- Holds an upright lift syringe between the two sides of a toy mast.
- Datum: centre line at the middle barrel collar, on this part's front face; v up, mm.
- Mast sides: 3 thick, inner faces at ±15. Upright slots 10.25 × 3.25 at v −2 and 47, centred 1.5 behind the datum face.
- Syringe barrel: 17.3 diameter, axis 6 in front of the face, from v −25.5 to 48, then a cone to 50.5.
- Its flange: v −25.5 to −23.5, 22.6 wide at the face, reaching 4.5 behind it.
- Three collars, 3 thick, at v −13, 0 and 13, each with a tongue 19 wide.
- The carriage rises to v −31.
- Load through the flange: up to 50 N upwards, 20 N downwards.
- 3,000 a year; dry rooms; no glue.

The barrel's axis is only 6 mm away and its radius is 8.65 mm, so it cuts into the plate. At the front face it is 12.5 mm wide. I open a 13 mm window, from the lower edge up to the end of the cone, in a laser-cut plate of 3 mm MDF, 29.75 × 87.5 mm.

The window leaves a leg 8.4 mm wide on each side. Notches in the legs take the collars' tongues, and a slot 2.3 mm high takes the flange. At the lowest collar 5.25 mm remains. If this plate takes all 50 N, each leg bends there with 25 × 3.35 / 13.8 mm³ = 6 MPa. Downwards, 10 N a side hangs on the 3.1 mm beside the flange slot: 10 × 4.4 / 4.7 mm³ = 9 MPa. MDF bears both.

Two tabs a side pass through the mast, with notches for a rubber band. The lower edge stays 1.5 mm above the carriage.

The part in CadQuery (millimetres):

```python
"""Mast rear plate.

The origin lies on the rear face, 3 behind the brief's datum: Y is v, and the front face is at Z = 3.
"""

import cadquery as cq

BOARD = 3
HALF = BOARD / 2
PLAY = 0.25  # of a tab in its slot
EASE = PLAY / 2  # shoulders that space two panels stand back to the walls of their slots, so that board of 3 +- 0.2 goes together
TAB = 10
WIDE_TAB = 19
NOTCH, TAB_HEAD, HEAD_R = 2, 1.5, 0.5  # a band lies in the notches under a tab's head
BAND_WIDE = 1.5
SHOULDER = 73.5
CONE = 2.5
FLANGE_THICK = 2
SEAT_PITCH, SEATS = 13, 3  # the barrel lies in three collars
FRAME_Y = 16.5  # from the centre line to the middle of each mast side
FRAME_INNER = FRAME_Y - HALF
FLANGE_PLAY = 0.3
REAR_TAB_Z = (139, 188)
FRONT_PLATE_Z = (117.5, 199)
LIFT_FLANGE_Z, SEAT_BOTTOM = 115.5, 111.5
COLLAR_Z = 141
BARREL_WINDOW = 13
REAR_FLANGE_SLOT = 23.6


def band_tab(wide):
    """A tab that stands proud, with a head over the notches in which a rubber band lies."""
    root = FRAME_INNER - EASE
    neck = FRAME_INNER + BOARD
    head = neck + BAND_WIDE
    top = head + TAB_HEAD
    w, n = wide / 2, wide / 2 - NOTCH
    return (
        cq.Workplane("XY")
        .polyline([
            (root, -w), (neck, -w), (neck, -n), (head, -n), (head, -w), (top, -w),
            (top, w), (head, w), (head, n), (neck, n), (neck, w), (root, w),
        ])
        .close()
        .extrude(BOARD)
        .edges("|Z and >X")
        .fillet(HEAD_R)
    )


datum = cq.Workplane("XY", origin=(0, -COLLAR_Z, 0))
bottom = datum.center(0, SEAT_BOTTOM)

plate = bottom.box(
    2 * (FRAME_INNER - EASE), FRONT_PLATE_Z[1] - SEAT_BOTTOM, BOARD, centered=(True, False, False)
)
window = bottom.box(
    BARREL_WINDOW, LIFT_FLANGE_Z + SHOULDER + CONE - SEAT_BOTTOM, BOARD, centered=(True, False, False)
)
collar_slots = (
    datum.center(0, COLLAR_Z)
    .rarray(1, SEAT_PITCH, 1, SEATS)
    .rect(WIDE_TAB + PLAY, BOARD + PLAY)
    .extrude(BOARD)
)
flange_slot = (
    datum.center(0, LIFT_FLANGE_Z + FLANGE_THICK / 2)
    .rect(REAR_FLANGE_SLOT, FLANGE_THICK + FLANGE_PLAY)
    .extrude(BOARD)
)

for z in REAR_TAB_Z:
    tab = band_tab(TAB).translate((0, z - COLLAR_Z, 0))
    plate = plate.union(tab).union(tab.mirror("YZ"))

result = plate.cut(window).cut(collar_slots).cut(flange_slot)
```
